Requirements for the front foot member on each side of a feeder trolley, which weighs 90 kg loaded. Datum: the member's centreline x (positive outwards), its front end y, its top z.
- Swivel castor: 95 mm high, its 75 mm wheel trailing by 25 mm, standing on a floor 135 mm below the datum; four M6 screws at x ±23, y 40 ±28, from below.
- The trolley's side plate, 3 mm thick, stands on top at x 10 to 13, along the full length.
- A bin tray's flange lies on top, inward of x 8. An upright stands outside the side plate from y 163 to 243.
- A 5 mm end plate closes the front. The rear foot member continues from y 365, set 10 mm inwards.
- A floor stopper stands before the end plate: its foot, 32 mm across, comes down to the floor at x 21, y -23.
- All of these are steel, except the castor's wheel and the stopper's foot, which are plastic.
- Worst load: on an uneven floor two castors at opposite corners carry nearly everything, 440 N each, with knocks from door sills.
- 600 a year.

Floor and castor leave exactly 40 mm of height, and the castor's screws need 46 mm of width plus their own diameter. A standard 60 x 40 x 3 mm box section fits both: its inner width of 54 mm clears the M6 screws by 1 mm at each side. Sawing S235 tube to 365 mm is all the shaping it needs, and the steel welds to everything around it.

A closed section resists twisting when one castor strikes a sill, which an angle or a channel would do poorly. Its flat top gives the side plate, the tray and the upright a common surface to weld on.

The castor's four holes are tapped straight through the lower wall. That's only three turns of M6, but the castor's load pushes up against the tube, and the screws merely keep it in place. No nuts are needed inside a tube that's closed at the front.

The castor's four holes are at y 60 ±28, 20 mm further back than the brief has them. The wheel swings out to 63 mm from the pivot, and with the pivot at y 40 the floor stopper's foot would begin 50 mm from it, an overlap of 13 mm: once the trolley has been pushed in, the wheel trails towards the front end and would stand in the foot's way. At y 60 there's a gap of 6.5 mm. The trolley's designer is asked to move the castor back by the same 20 mm.

The part in OpenSCAD (millimetres):

```openscad
// Runner. x is 0 on its centreline; y and z are the trolley's: front end at y -275, top at z 135, floor at z 0.

$fn = 96;
eps = 0.01;

RUNNER_SECTION = [60, 40, 3];
RUNNER_TOP = 135;
RUNNER_Y = [-275, 90];
RUNNER_FOOT = RUNNER_TOP - RUNNER_SECTION[1];
castor_y = -215;  // the front wheel swings clear of the floor stopper's foot
castor_screw = 6;
castor_holes = [23, 28];  // half the spacing in x and y

wide = RUNNER_SECTION[0];
high = RUNNER_SECTION[1];
wall = RUNNER_SECTION[2];

module oblong(size, radius) {
    offset(r = radius) offset(delta = -radius) square(size, center = true);
}

// An outline in (x, z), drawn out along y.
module prism(span) {
    translate([0, span[1], 0])
        rotate([90, 0, 0])
            linear_extrude(span[1] - span[0])
                children();
}

difference() {
    prism(RUNNER_Y)
        translate([0, RUNNER_FOOT + high / 2])
            difference() {
                oblong([wide, high], wall + 1);
                oblong([wide - 2 * wall, high - 2 * wall], 1);
            }

    // Threads for the castor's screws, through the lower wall
    for (x = [-1, 1] * castor_holes[0], y = [-1, 1] * castor_holes[1])
        translate([x, castor_y + y, RUNNER_FOOT - eps])
            cylinder(d = castor_screw, h = wall + 2 * eps);
}
```
